This plate closes the top of a welded riser and is the seat on which a robot arm stands.
- Below: a square hollow column, 240 mm outside with 8 mm wall, welded on centrally.
- Above: the arm's cast foot, 300 mm square. With the centre as datum and x forward, its four M16 × 40 screws are at x ±130, y ±130 mm and pass through 22 mm of foot.
- Two 12 × 30 mm dowels at x 135, y ±95 mm, pressed into this plate and standing half out.
- Moment at the joint: 1.5 kN m in any direction, with 1.03 kN m of twist, reversing.
- The arm must stand flat after welding, and a replacement arm must return to the same place.
- Needed: 200 a year.

Welding pulls a plate out of flat, so its accuracy has to be made afterwards. I cut the blank by laser from S235 and weld it to the column. Then the top is faced, and the threads and dowel holes are made in the same state.

The plate is 20 mm thick. The M16 screws reach 40 − 22 = 18 mm into it, a little over one diameter, and the threads go right through. With the moment across a diagonal, one screw takes 1,500 / 0.368 = 4.1 kN. The screws stand 10 mm outside the column in x and in y, close to its corners, so the plate bends little.

At 310 mm square with 10 mm corners, it is 5 mm larger all round than the arm's square foot and leaves 14 mm of steel outside the dowel holes. These are reamed through. A 100 mm hole in the middle vents the column.

The part in build123d (millimetres):

```python
"""Riser top."""

import math
from collections import namedtuple
from build123d import *

STOCK = 3
LEAD_IN = 0.6
PITCH = {3: 0.5, 4: 0.7, 5: 0.8, 6: 1.0, 8: 1.25, 10: 1.5, 12: 1.75, 16: 2.0, 20: 2.5}
TAP_DRILL = {3: 2.5, 4: 3.3, 5: 4.2, 6: 5.0, 8: 6.8, 10: 8.5, 12: 10.2, 16: 14.0, 20: 17.5}
CLEARANCE = {3: 3.4, 4: 4.5, 5: 5.5, 6: 6.6, 8: 9, 10: 11, 12: 13.5, 16: 18}
COUNTERBORE = {3: 6.5, 4: 8, 5: 10, 6: 12, 8: 15, 10: 18, 12: 28, 16: 30}
DRILL_POINT = 140


def top(z, x=0, y=0):
    return Plane((x, y, z), (1, 0, 0), (0, 0, 1))


def opposite(plane, behind=0):
    """The face that looks the other way, so far behind this one."""
    return Plane(plane.origin - plane.z_dir * behind, plane.x_dir, -plane.z_dir)


def flipped(points):
    """The same points or corners, as the opposite face sees them."""
    return [(u, -v, *rest) for u, v, *rest in reversed(points)]


def grid(us, vs):
    return [(u, v) for u in us for v in vs]


def both(size, about=0):
    return about - size, about + size


def oblong(u0, u1, v0, v1, r):
    """An outline is a list of corners (centre u, centre v, radius), anticlockwise; a hollow corner has a negative radius."""
    return [(u0 + r, v0 + r, r), (u1 - r, v0 + r, r), (u1 - r, v1 - r, r), (u0 + r, v1 - r, r)]


def disc(d, u=0, v=0):
    return [(u, v, d / 2)]


def tangents(corners, grow=0.0):
    """The straight line from each corner of an outline to the next."""
    lines = []
    for (au, av, ar), (bu, bv, br) in zip(corners, [*corners[1:], corners[0]]):
        out = math.atan2(bv - av, bu - au) - math.acos((ar - br) / math.hypot(bu - au, bv - av))
        lines.append([(u + (r + grow) * math.cos(out), v + (r + grow) * math.sin(out)) for u, v, r in ((au, av, ar), (bu, bv, br))])
    return lines


Facing = namedtuple("Facing", "at us vs stock", defaults=[2 * STOCK])
Seat = namedtuple("Seat", "at d depth cored above lead", defaults=[0, 0, LEAD_IN])
BackFace = namedtuple("BackFace", "at d width through")  # a face inside a wall, cut by a disc that comes through the wall's bore
Pocket = namedtuple("Pocket", "at corners depth above", defaults=[0])
Holes = namedtuple("Holes", "at points d depth kind above", defaults=["through", 0])


class Screws(namedtuple("Screws", "at points d length grip head", defaults=["Cap screw"])):
    """A set of screws. at: the joint face, looking toward the heads; grip: from there to under the heads."""

    def tapped(self, through=0):
        if through:
            return Holes(self.at, self.points, self.d, through, "tapped through")
        return Holes(self.at, self.points, self.d, math.ceil(self.length - self.grip + 2 * PITCH[self.d]), "tapped")

    def cleared(self, beyond=0):
        return Holes(opposite(self.at), flipped(self.points), CLEARANCE[self.d], self.grip + beyond)

    def sunk(self, depth, above=0):
        face = self.at.offset(self.grip + depth)
        return [Holes(face, self.points, COUNTERBORE[self.d], depth, "flat", above), Holes(face.offset(-depth), self.points, CLEARANCE[self.d], self.grip)]

    def on(self, face):
        return self._replace(at=face)


RISER_PLATE = 20
RISER_TOP = oblong(-155, 155, -155, 155, 10)
RISER_VENT = 100
Plate = namedtuple("Plate", "corners thickness windows cuts", defaults=[(), ()])
BASE_SIDE = 300
BASE_PLATE = 24
BASE_BOLTS = Screws(top(0), grid(both(130), both(130)), 16, 40, BASE_PLATE - 2)
BASE_DOWELS, DOWEL = grid([135], both(95)), (12, 30)
RISER_TOP_PLATE = Plate(RISER_TOP, RISER_PLATE, [disc(RISER_VENT)],
                        [Facing(top(RISER_PLATE), both(BASE_SIDE / 2 + 7), both(BASE_SIDE / 2 + 7), 5),
                         BASE_BOLTS.on(top(RISER_PLATE)).tapped(RISER_PLATE), Holes(top(RISER_PLATE), BASE_DOWELS, DOWEL[0], RISER_PLATE, "reamed")])


def outline(corners, at=Plane.XY, grow=0.0):
    with BuildSketch(at) as sketch:
        if len(corners) == 1:
            with Locations(corners[0][:2]):
                Circle(corners[0][2] + grow)
        else:
            with BuildLine():
                sides = [Line(*ends) for ends in tangents(corners, grow)]
                for side, following in zip(sides, [*sides[1:], sides[0]]):
                    TangentArc(side @ 1, following @ 0, tangent=side % 1)
            make_face()
    return sketch.sketch.face()


def prism(corners, at, z0, z1, mode=Mode.ADD, grow=0.0):
    return extrude(outline(corners, at.offset(z0), grow), z1 - z0, dir=at.z_dir, mode=mode)


def spun(profile, at=Plane.XY):
    """A profile of (radius, z) or (radius, z, corner radius), revolved about the plane's normal."""
    with BuildPart() as round_part:
        with BuildSketch(Plane(at.origin, at.y_dir, at.x_dir)) as sketch:
            Polygon(*[point[:2] for point in profile], align=None)
            for r, z, corner in (point for point in profile if len(point) == 3):
                fillet(sketch.vertices().sort_by_distance((r, z, 0))[0], corner)
        revolve(axis=Axis(at.origin, at.z_dir))
    return round_part.part


def drill_point(d):
    return d / 2 / math.tan(math.radians(DRILL_POINT / 2))


def pilot_drill(holes):
    """Diameter and full depth of the drill that goes before a tap or reamer in a blind hole."""
    if holes.kind.startswith("tapped"):
        return TAP_DRILL[holes.d], holes.depth + 2 * PITCH[holes.d]
    return holes.d - 0.2, holes.depth + 1


def removed(cut):
    """The room that a machined feature leaves."""
    if isinstance(cut, Facing):
        return [cut.at * Solid.make_box(abs(cut.us[1] - cut.us[0]), cut.vs[1] - cut.vs[0], cut.stock, top(0, min(cut.us), cut.vs[0]))]
    if isinstance(cut, Pocket):
        return [prism(cut.corners, cut.at, -cut.depth, cut.above, Mode.PRIVATE)]
    if isinstance(cut, BackFace):
        return [prism(disc(cut.d), cut.at, -cut.width, 0, Mode.PRIVATE)]
    r = cut.d / 2
    floor, mouth = [(0, -cut.depth), (r, -cut.depth)], [(r, cut.above), (0, cut.above)]
    if isinstance(cut, Seat):
        return [spun(floor + ([(r, -cut.lead), (r + cut.lead, 0), (0, 0)] if cut.lead else mouth), cut.at)]
    if cut.kind in ("tapped", "reamed blind"):
        d, depth = pilot_drill(cut)
        floor = [(0, -depth - drill_point(d)), (d / 2, -depth), (d / 2, -cut.depth), (r, -cut.depth)]
    hole = spun(floor + mouth)
    return [cut.at.location * Pos(*point) * hole for point in cut.points]


def machine(cuts):
    for cut in cuts:
        add(removed(cut), mode=Mode.SUBTRACT)


plate = RISER_TOP_PLATE

with BuildPart() as piece:
    prism(plate.corners, Plane.XY, 0, plate.thickness)
    for window in plate.windows:
        prism(window, Plane.XY, 0, plate.thickness, Mode.SUBTRACT)
    machine(plate.cuts)

result = piece.part
```
